Two button pods stand out from the polypropylene front wall of a cleanroom machine, one 202 mm wide and one 112, and each needs a cheek to close its right-hand end. Take the upper corner at the wall as datum. The pod's top, 9.5 mm thick, starts there and falls 35° toward the operator; its front corner is rounded to 8 mm. The underside starts on the wall 202 mm lower, and the two outer faces would meet 80 mm out. Top and underside both butt against the cheek's inner face and are joined to it tightly, as is the wall. The cheek carries the push of a hand on the buttons, gets wiped down, and is brushed by sleeves and hands. Yearly need: 40.

Both pods have the same profile, so one cheek serves both. It is routed from 9.5 mm PP sheet: PP can be hot-gas welded to the wall and to the pod's other panels, and 40 flat pieces a year pay for no mould.

The outline follows the pod: 202 mm along the wall, a 35° slope above, and the underside running back to the wall. The front corner has the same 8 mm radius as the top, which brings the reach down from 80 to 77.5 mm.

Hands pass the outer face, so its free edges are rounded over by 6 mm. Of the 9.5 mm thickness that leaves a 3.5 mm strip at full height on the inner side, where top and underside are welded on flush. The back edge stays square, because it stands on the wall. There are no holes: buttons and cables belong to the other panels.

CAD program (FreeCAD, mm):

```python
"""Pod right cheek."""

import math
import FreeCAD as App
import Part
from FreeCAD import Vector

THIN_WALL = 9.5  # 3/8 inch PP sheet
EDGE = 5  # the free edges are rounded over by 1 more than this
POD_HEIGHT = 202
POD_REACH = 80
POD_ANGLE = 35
POD_NOSE = 8


def size(limits):
    return limits[1] - limits[0]


POD_TIP = Vector(0, -POD_REACH, -POD_REACH * math.tan(math.radians(POD_ANGLE)))
POD_HEEL = Vector(0, 0, -POD_HEIGHT)


def pod_wedge(xs, rounded=None):
    """A slice of a pod; rounded is the x of a face whose edges are rounded over."""
    over, under = POD_TIP * -0.3, POD_HEEL + (POD_HEEL - POD_TIP) * 0.3
    points = [Vector(xs[0], point.y, point.z) for point in (over, POD_TIP, under, over)]
    wedge = Part.Face(Part.makePolygon(points)).extrude(Vector(size(xs), 0, 0))
    nose = [edge for edge in wedge.Edges if abs(edge.CenterOfMass.y - POD_TIP.y) < 0.1]
    wedge = wedge.makeFillet(POD_NOSE, nose)
    if rounded is not None:
        rim = [edge for edge in wedge.Edges if abs(edge.CenterOfMass.x - rounded) < 0.1 and edge.CenterOfMass.y < 0]
        wedge = wedge.makeFillet(EDGE + 1, rim)
    behind = Part.makeBox(size(xs) + 2, over.y + 1, over.z - under.z + 2, Vector(xs[0] - 1, 0, under.z - 1))
    return wedge.cut(behind)


def make_pod_left_cheek():
    return pod_wedge((0, THIN_WALL), 0)


cheek = make_pod_left_cheek().mirror(Vector(0, 0, 0), Vector(1, 0, 0))

result = cheek
Part.show(result)
```
